The plugs at the back of a welding robot's base need shelter from spatter and from things dropped on them. Design the shelter, 800 a year.

It sits on the cast connector box. Measure from the middle of the box's top rear edge. The top is flat and about 355 mm wide, and the sides flare outward by 1.2° going down. Two M5 threads, 9 mm deep, lie in the top at 120 mm to each side and 8 mm in front of the rear face. The sockets stand up to 35 mm out of that face, and their highest edge is 29 mm below the top. Cover at least 50 mm behind the face. Plugs must still go in from behind, and their cables must hang freely. Fitters will brush against it with bare hands.

A roof with two short sides is enough, because plugs and cables need the back and bottom open. I cut it from 1.5 mm DC01 and bend it twice, which needs no special tool. It is then powder coated.

The sheet is 84 mm deep. It lies 20 mm on the box and reaches 64 mm behind it, well past the sockets. The sides hang 28 mm down. They catch spatter that slants in under the roof and stiffen the ends of the overhang. They are 360 mm apart inside, which leaves about 2 mm beside the flared casting, so the hood drops on without fitting.

Two 5.5 mm holes take the M5 screws. The inside bend radius equals the sheet's thickness, and the cut outline is broken by 0.3 mm on both faces for the fitter's hands. That break alone would leave the four lower corners of the sides square, and they could cut a hand that brushes past. They are therefore rounded to 5 mm in the flat blank, and the break runs on round them.

The model, in build123d:

```python
"""Connector hood. The origin is the middle of its front edge, on the box's top, 20 mm in front of the brief's datum; y runs to the rear and z up."""

import math
from types import SimpleNamespace as Sizes
from typing import NamedTuple
from build123d import *

LEAD = 0.5  # lead-in chamfer on seats and spigots
BREAK = 0.3  # on cut edges that a hand meets
RIGHT = (1, 0, 0)
LEFT = (-1, 0, 0)
BACK = (0, 1, 0)
FRONT = (0, -1, 0)
UP = (0, 0, 1)
CUT = Mode.SUBTRACT
PITCHES = {3: 0.5, 4: 0.7, 5: 0.8, 6: 1, 8: 1.25, 10: 1.5, 12: 1.75, 16: 2, 20: 1.5, 32: 1.5, 36: 1.5, 40: 1.5}
CLEAR = {3: 3.4, 4: 4.5, 5: 5.5, 6: 6.6, 8: 9, 10: 11, 12: 13.5, 16: 18}


def face(x, y, z, out, turn=0):
    """The plane through a point that looks toward out. Its x runs along the piece's x, or along y if it looks along x."""
    plane = Plane((x, y, z), x_dir=BACK if out in (RIGHT, LEFT) else RIGHT, z_dir=out)
    return Plane(plane.location * Rot(0, 0, turn))


def moved(plane, x=0, y=0, z=0, turn=0):
    return Plane(plane.location * Pos(x, y, z) * Rot(0, 0, turn))


def flipped(plane):
    return Plane(plane.location * Rot(180, 0, 0))


def grid_of(plane, xs, ys):
    return [moved(plane, x, y) for x in xs for y in ys]


def both(size):
    return -size, size


def outline(*corners):
    """A sketch through corners (x, y) or (x, y, radius)."""
    if sum(a[0] * b[1] - b[0] * a[1] for a, b in zip(corners, corners[1:] + corners[:1])) < 0:
        corners = corners[::-1]
    sketch = Face(Wire.make_polygon([c[:2] for c in corners]))
    for x, y, r in (c for c in corners if len(c) > 2 and c[2]):
        sketch = sketch.fillet_2d(r, [sketch.vertices().sort_by_distance((x, y, 0))[0]])
    return sketch


def slot_sketch(a, b, width):
    a, b = Vector(a), Vector(b)
    along = (b - a).normalized() * width / 2
    side = Vector(-along.Y, along.X)
    return Face(Wire([Edge.make_line(a - side, b - side), Edge.make_three_point_arc(b - side, b + along, b + side), Edge.make_line(b + side, a + side), Edge.make_three_point_arc(a + side, a - along, a - side)]))


def prism(plane, sketch, start, end, mode=Mode.ADD, taper=0):
    """Extrudes a sketch, or the outline through a list of corners, from start to end along the plane's z."""
    sketch = outline(*sketch) if isinstance(sketch, list) else sketch
    if end < start:
        plane, sketch, start, end = flipped(plane), sketch.mirror(Plane.XZ), -start, -end
    sketch = sketch if sketch.normal_at().Z > 0 else -sketch
    if taper:
        add(plane.offset(start).location * Solid.extrude_taper(sketch, (0, 0, end - start), taper), mode=mode)
    else:
        extrude(plane.offset(start).location * sketch, end - start, mode=mode)


def half_section(profile):
    return Plane.XZ.location * outline(*((d / 2, *rest) for d, *rest in profile))


def spun(plane, profile, mode=Mode.ADD):
    """Revolves a closed profile of (diameter, z) or (diameter, z, radius) about the plane's z."""
    revolve(plane.location * half_section(profile), Axis(plane.origin, plane.z_dir), mode=mode)


class Holes(NamedTuple):
    """Holes under the planes at. A tapped one has d as its thread, depth deep; sink is a counterbore's diameter and depth."""

    at: list
    d: float
    depth: float
    tapped: bool = False
    through: bool = False
    sink: tuple = ()
    reamed: bool = False
    point: float = 0.18  # the height of the drill's point, in diameters

    @property
    def drill(self):
        return round(self.d - PITCHES[self.d] + 0.01, 1) if self.tapped else self.d

    @property
    def drilled(self):
        return self.depth + (0 if self.through else 3 * PITCHES[self.d] if self.tapped else 0.6 * self.reamed)


class Seat(NamedTuple):
    """A bored seat under the plane at, with its lead-in."""

    at: Plane
    d: float
    depth: float
    lead: float = LEAD


class Notch(NamedTuple):
    """A zero notch in a rim, under the plane at, whose x points out of the rim."""

    at: Plane
    depth: float


ZERO_PIN = 5


def tapped(at, d, depth, through=False):
    return Holes(at, d, depth, True, through)


def clearance(at, screw, depth, sink=()):
    return Holes(at, CLEAR[screw], depth, through=True, sink=sink)


def over(holes, thickness, sink=()):
    """The clearance holes of a piece that lies on these tapped ones."""
    return clearance([p.offset(thickness) for p in holes.at], holes.d, thickness, sink)


def machine(*features):
    """Cuts seats, notches and holes into the part that is being built."""
    for f in features:
        if isinstance(f, Notch):
            prism(f.at, slot_sketch((0, 0), (ZERO_PIN, 0), ZERO_PIN), 0, -f.depth, CUT)
            continue
        if isinstance(f, Seat):
            spun(f.at, [(0, 0), *([(f.d + 2 * f.lead, 0), (f.d, -f.lead)] if f.lead else [(f.d, 0)]), (f.d, -f.depth), (0, -f.depth)], CUT)
            continue
        profile = [(0, 0), (f.sink[0], 0), (f.sink[0], -f.sink[1]), (f.d, -f.sink[1])] if f.sink else [(0, 0), (f.d, 0)]
        profile += [(f.d, -f.depth)] + ([(f.drill, -f.depth), (f.drill, -f.drilled)] if f.drilled > f.depth else [])
        tool = Solid.revolve(half_section([*profile, (0, -f.drilled - (0 if f.through else f.point * f.drill))]), 360, Axis.Z)
        with Locations(*(p.location for p in f.at)):
            add(tool, mode=CUT)


BOX = Sizes(half=178, front=195, back=310, top=175, neck=112, neck_top=148, window=(150, 30, 148))  # connector box
HOOD_TAPS = tapped(grid_of(face(0, BOX.back - 8, BOX.top, UP), both(120), (0,)), 5, 9)


def break_outline(part, thick):
    """Breaks the cut outline of a sheet on both its sides."""
    def across(edge):
        return edge.geom_type == GeomType.LINE and math.isclose(edge.length, thick, abs_tol=1e-6)

    rim = [f for f in part.faces() if sum(map(across, f.edges())) > 1]
    chamfer([e for f in rim for e in f.edges() if not across(e)], BREAK)


def channel(half, legs, thick, length):
    """A sheet bent to a U: its web lies on z = 0, half wide inside, and its left and right legs go down. The inside radius is one thickness."""
    (left, right), out = legs, half + thick
    corners = [(out, -right), (out, thick, 2 * thick), (-out, thick, 2 * thick), (-out, -left), (-half, -left), (-half, 0, thick), (half, 0, thick), (half, -right)]
    prism(face(0, 0, 0, FRONT), corners, 0, -length)


HOOD = Sizes(half=BOX.half + 2, legs=(28, 28), thick=1.5, length=84, start=BOX.back - 20, corner=5)
HOOD_AT = Pos(0, HOOD.start, BOX.top)
HOOD_HOLES = over(HOOD_TAPS._replace(at=[Plane(HOOD_AT.inverse() * p.location) for p in HOOD_TAPS.at]), HOOD.thick)

with BuildPart() as part:
    channel(HOOD.half, HOOD.legs, HOOD.thick, HOOD.length)
    fillet(part.edges().filter_by(Axis.X).group_by(Axis.Z)[0], HOOD.corner)  # the sides' lower corners, cut round in the blank
    break_outline(part, HOOD.thick)
    machine(HOOD_HOLES)

result = part.part
```
